- A permanent pivot in a hand seamer, joining a handle's fork to a jaw's tail.
- Datum: outer face of the fork's near ear. The ears are 2 mm thick and 15.6 mm apart over their outer faces. The tail, 11.1 mm wide, turns between them. All holes are 6 mm.
- The tail pushes sideways with 2.2 kN and turns about 18 degrees at each squeeze, 200 times a day.
- An M4 washer (9 mm outside, 4.3 mm hole, 0.8 mm thick) goes on the far end.
- On the near side a latch 2 mm thick, lying 0.7 mm off the ear, pushes against the rim of this part with up to 140 N. It is made for a round rim of 10 mm diameter.
- The joint must stay free after fastening and never need tightening.
- Outdoors, with occasional oil; 20,000 a year.

The joint has to be permanent yet free, so this is a shoulder rivet. The 5.85 mm shoulder is 15.9 mm long, 0.3 mm more than the fork. The washer seats on its end, and the 4.2 mm tenon is spun over the washer to a 6.6 mm head. None of that force reaches the ears.

It is cold headed from 16MnCr5. The shoulder is case hardened for wear, the tenon stays soft enough to spin, and the rivet is blackened.

In double shear, 2.2 kN gives 41 MPa. Bending between the ears gives about 230 MPa, which governs but is modest for this steel.

The formed head is 10 mm across, as the latch needs, and 2.5 mm high. Even with the end play taken up either way, its straight rim covers at least 1.5 mm of the latch's 2 mm thickness.

The model, in CadQuery:

```python
"""Link rivet."""

import cadquery as cq

PIN_HOLE = 6
PIN_PLAY = 0.15
END_PLAY = 0.3
HANDLE_W = 15.6
RIVET_D = PIN_HOLE - PIN_PLAY
RIVET_HEAD_D, RIVET_HEAD_H, TENON_D = 10, 2.5, 4.2
STAKE_D, STAKE_H = 6.6, 1.8
BURR_T = 0.8
LINK_GRIP = HANDLE_W + END_PLAY

head, shoulder = RIVET_HEAD_D / 2, RIVET_D / 2

grip = LINK_GRIP

seat, top = grip + BURR_T, grip + BURR_T + STAKE_H

result = (
    cq.Workplane("XZ")
    .moveTo(0, -RIVET_HEAD_H)
    .lineTo(head - 0.3, -RIVET_HEAD_H)
    .tangentArcPoint((0.3, 0.3))
    .lineTo(head, 0)
    .lineTo(shoulder, 0)
    .lineTo(shoulder, grip - 0.2)
    .tangentArcPoint((-0.2, 0.2))
    .lineTo(TENON_D / 2, grip)
    .lineTo(TENON_D / 2, seat)
    .lineTo(STAKE_D / 2, seat)
    .lineTo(STAKE_D / 2, top - 0.4)
    .tangentArcPoint((-0.4, 0.4))
    .lineTo(0.6, top)
    .lineTo(0, top - 0.3)
    .close()
    .revolve(360, (0, 0, 0), (0, 1, 0))
)
```
